Two small cased units sit at the sides of a drone's lower plate: a power module of 22 x 38 mm, about 20 g with a small board on top of it, and a radio receiver of 21 x 40 mm at 10 g. The heavier unit's centre of mass, with its board, lies about 15 mm above the plate. One bonding piece should suit both. Measured from the plate's centre, each side offers only a rim between a window that ends at x = 47.5 mm and the plate's edge at x = 57 mm; the window is 33 mm long. The plate has live copper under lacquer, so the cases should stand off it. Vibration from the rotors is steady, weather dry. Twenty pieces are needed a year.

The rim is 9.5 mm wide, so the pad is 10 mm wide: it uses all of the rim and laps the window by only 0.5 mm. At 30 mm long it stays within both cases, which are 38 and 40 mm.

That gives about 300 mm² of adhesive for 20 g at most. At ten times its weight a unit pulls with 2 N, or 0.007 MPa if it pulls straight. Sideways is harder, as it tips the unit across the strip: 2 N at 15 mm is 30 N mm, and the 9.5 mm that lie on the rim have a section modulus of 30 x 9.5² / 6 = 451 mm³, so the strip's edge sees 0.07 MPa. Mounting foam tape bears a few tenths of a MPa in a short pull, so the narrow strip holds.

Foam of 3 mm keeps the cases off the live plate, takes up some vibration and comes from the same sheet as the mount pad. Screws would need lugs that the cases don't have. Cutting by laser needs no tool for 20 pieces, and the corners have a radius of 2 mm against peeling.

CAD program (build123d, mm):

```python
"""Module pad."""

from build123d import *

THICK_TAPE = 3
MODULE_PAD = (10, 30, THICK_TAPE)
PAD_CORNER = 2


def foam_pad(width, length, thickness):
    with BuildPart() as pad:
        with BuildSketch():
            RectangleRounded(width, length, PAD_CORNER)
        extrude(amount=thickness)
    return pad.part


result = foam_pad(*MODULE_PAD)
```
